Between a lock drive's first pinion and its output gear sits a stepped gear, on a fixed pin of 1.97 mm. Take the pin's collar, on which it runs, as height zero. The first pinion has 12 teeth, module 0.5, profile shift +0.5, stands 13 mm away and covers heights 0 to 5. The output gear has 48 teeth, module 0.6, shift -0.5, stands 17.7 mm away and covers 2.8 to 6.4; it is lowered into mesh from above. A bush beside it comes within 10.7 mm of this pin's axis, up to height 2.8. Another wheel, from height 2.7 up, comes within 5.3 mm. The cover and its shim leave 6.8 mm of height. The ratios are 40:12 and 48:11, the worst torque is 0.57 N m, and 200,000 are needed a year.

The ratios ask for a 40-tooth wheel and an 11-tooth pinion. The pinion's teeth take 174 N when the bolt hits its stop, an estimated 190 MPa at their roots. Sintered steel, hardened, carries that, and wheel and pinion can be pressed in one, with no joint to slip.

The wheel is 2.3 mm thick and 20.5 across, so it passes under the neighbouring wheel and clears the bush by about 0.4 mm. The pinion runs the full 6.6 mm, which gives a long bore on the pin and 0.2 mm of end play.

Eleven teeth would be undercut, so the pinion is shifted out by 0.5 and its tips are blunted; the wheel is shifted in to suit its own mate. The pinion's upper end is chamfered for the output gear to slide in. The bore is 2.07 mm, with extra play because hardening distorts it and it isn't machined afterwards. Between its lead-in and the bore lies a flat 0.1 mm wide; without it, the punch would have a feather edge that soon chips.

The part in FreeCAD (millimetres):

```python
"""Second wheel. Wheel and pinion in one."""

from math import acos, atan2, cos, degrees, pi, radians, sin, tan

import FreeCAD as App
import Part
from FreeCAD import Vector

LEAD_IN = 0.2  # chamfers of fits
PUNCH_LAND = 0.1  # flat between lead-in and bore
PRESSURE_ANGLE, SHIFT, PINION_ADDENDUM = 20, 0.5, 0.9  # pinions are shifted out and their tips blunted, their wheels shifted in
BACKLASH, TOOTH_LEAD_IN = 0.05, 0.3  # taken off each tooth; on the pinions' ends that slide into mesh
MIDDLE_MODULE = 0.5
SECOND_WHEEL_TEETH = 40
LAST_MODULE = 0.6
SECOND_PINION_TEETH = 11
PIN_D = 2
QUENCH_PLAY = 0.07
GEAR_L = 6.6
SECOND_WHEEL_W = 2.3


def polar(radius, angle):
    return Vector(radius * cos(radians(angle)), radius * sin(radians(angle)), 0)


def turned(profile):
    """A solid of revolution about an upright axis, from points (radius, z)."""
    points = [Vector(r, 0, z) for r, z in profile]
    face = Part.Face(Part.makePolygon(points + points[:1]))
    return face.revolve(Vector(0, 0, 0), Vector(0, 0, 1), 360)


def bore(d, mouth, floor):
    """A round hole with a lead-in at its mouth, which ends in a narrow flat to spare the punch a feather edge."""
    inward = LEAD_IN if floor > mouth else -LEAD_IN
    land = d / 2 + PUNCH_LAND
    return turned([(0, mouth), (land + LEAD_IN, mouth), (land, mouth + inward), (d / 2, mouth + inward), (d / 2, floor), (0, floor)])


def gear_outline(module, teeth, shift=0.0, backlash=BACKLASH, addendum=1.0, dedendum=1.25):
    """Involute teeth with rounded roots; one tooth points along +x."""
    pitch_r = module * teeth / 2
    angle = radians(PRESSURE_ANGLE)
    base_r, tip_r, root_r = pitch_r * cos(angle), pitch_r + module * (addendum + shift), pitch_r - module * (dedendum - shift)
    thickness = module * (pi / 2 + 2 * shift * tan(angle)) - backlash

    def half_tooth(radius):
        roll = acos(min(1, base_r / radius))
        return degrees(thickness / 2 / pitch_r + tan(angle) - angle - tan(roll) + roll)

    def spline(points):
        curve = Part.BSplineCurve()
        curve.interpolate(points)
        return curve.toShape()

    foot_r = root_r + 0.25 * module
    radii = [foot_r + (tip_r - foot_r) * share for share in (0, 0.125, 0.25, 0.5, 0.75, 1)]
    step = 360 / teeth
    edges = []
    for k in range(teeth):
        rising = [polar(r, k * step - half_tooth(r)) for r in radii]
        falling = [polar(r, k * step + half_tooth(r)) for r in reversed(radii)]
        edges += [
            spline(rising),
            Part.Arc(rising[-1], polar(tip_r, k * step), falling[0]).toShape(),
            spline(falling),
            Part.Arc(falling[-1], polar(root_r, (k + 0.5) * step), polar(foot_r, (k + 1) * step - half_tooth(foot_r))).toShape(),
        ]
    return Part.Face(Part.Wire(edges))


SECOND_PINION = gear_outline(LAST_MODULE, SECOND_PINION_TEETH, SHIFT, addendum=PINION_ADDENDUM)
SECOND_WHEEL = gear_outline(MIDDLE_MODULE, SECOND_WHEEL_TEETH, -SHIFT)


def pinion_radii(module, teeth):
    """At the root and at the tip."""
    return [module * (teeth / 2 + SHIFT + height) for height in (-1.25, PINION_ADDENDUM)]


def tooth_chamfer(module, teeth, end, inward):
    """The ring that is taken off a pinion's end; it leaves a flat for the punch."""
    root, tip = pinion_radii(module, teeth)
    floor = end + inward * TOOTH_LEAD_IN
    ring = turned([(root + TOOTH_LEAD_IN, end), (tip - LEAD_IN, floor), (tip + LEAD_IN, floor), (tip + LEAD_IN, end)])
    return ring.rotated(Vector(0, 0, 0), Vector(0, 0, 1), 180 / teeth)  # its seam lies between two teeth


gear = SECOND_WHEEL.extrude(Vector(0, 0, SECOND_WHEEL_W))
gear = gear.fuse(SECOND_PINION.extrude(Vector(0, 0, GEAR_L))).removeSplitter()
gear = gear.cut(tooth_chamfer(LAST_MODULE, SECOND_PINION_TEETH, GEAR_L, -1))
gear = gear.cut(bore(PIN_D + QUENCH_PLAY, 0, GEAR_L))

result = gear
Part.show(result)
```
